We need 26 of these a year, two for each artificial hand. Each hand has two small rockers that share force between fingers, and each rocker's swing must end somewhere.

The rocker is a steel plate 1.9 mm thick, with a 2.98 mm hole in its tail. It lies midway between two beam plates, each 1.52 mm thick, with 2.0 mm between them. Both plates have slots 3.6 mm wide, whose ends catch the part you are to design. The worst push is 640 N.

The same part anchors a return spring of 4 mm outside diameter and 0.7 mm wire, which pulls sideways with 4 to 14 N. The spring's centre line must lie 3.9 mm below the rocker's underside to clear the lower plate. Its hook turns round the anchor as the rocker swings. Space ends 7 mm below the rocker's underside. Grease, damp air.

A plain pin through the rocker can bear on both plates at once. That halves the shear: 640 N over two 3 mm sections is 45 MPa. Bearing on one plate only would double it and twist the rocker.

The pin is 3.00 mm, pressed into the 2.98 mm hole. Upward it passes the top plate by 0.3 mm, so the plate bears on it over its full thickness. Downward it passes the lower plate and carries on to the spring.

There a neck, 1.8 mm in diameter and 1.3 mm wide, holds the 0.7 mm hook, centred 3.9 mm below the rocker. A full-diameter end keeps the hook from dropping off. The pin stops at 5.1 mm, within the room given.

It is turned from 420 stainless, hardened against the blows of the slot ends, and ground to size for the press fit. One pin thus does two jobs in a crowded place.

CAD program (OpenSCAD, mm):

```openscad
// Stop pin. Pressed through a rocker's tail, whose underside is z = 0; z points down, toward the spring. It bears on both plates of the beam, and carries the return spring below them.

$fn = 96;

LINK_SHEET = 1.52;
LEVER_SHEET = 1.9;
LAYER = 2;
LEAD_IN = 0.3;
DOWEL = 3;
POST_NECK = [1.8, 1.3];
POST_DROP = 3.9;

// A post's end, with the neck for a spring's hook.
function hook_end(r) =
    let (neck = POST_NECK[0] / 2, half = POST_NECK[1] / 2)
    [
        [r, POST_DROP - half],
        [neck, POST_DROP - half],
        [neck, POST_DROP + half],
        [r, POST_DROP + half],
        [r, POST_DROP + 1.2],
        [0, POST_DROP + 1.2]
    ];

r = DOWEL / 2;
top = -(LEVER_SHEET + LAYER) / 2 - LINK_SHEET - LEAD_IN;

rotate_extrude()
    polygon(concat(
        [[0, top], [r - LEAD_IN, top], [r, top + LEAD_IN]],
        hook_end(r)
    ));
```
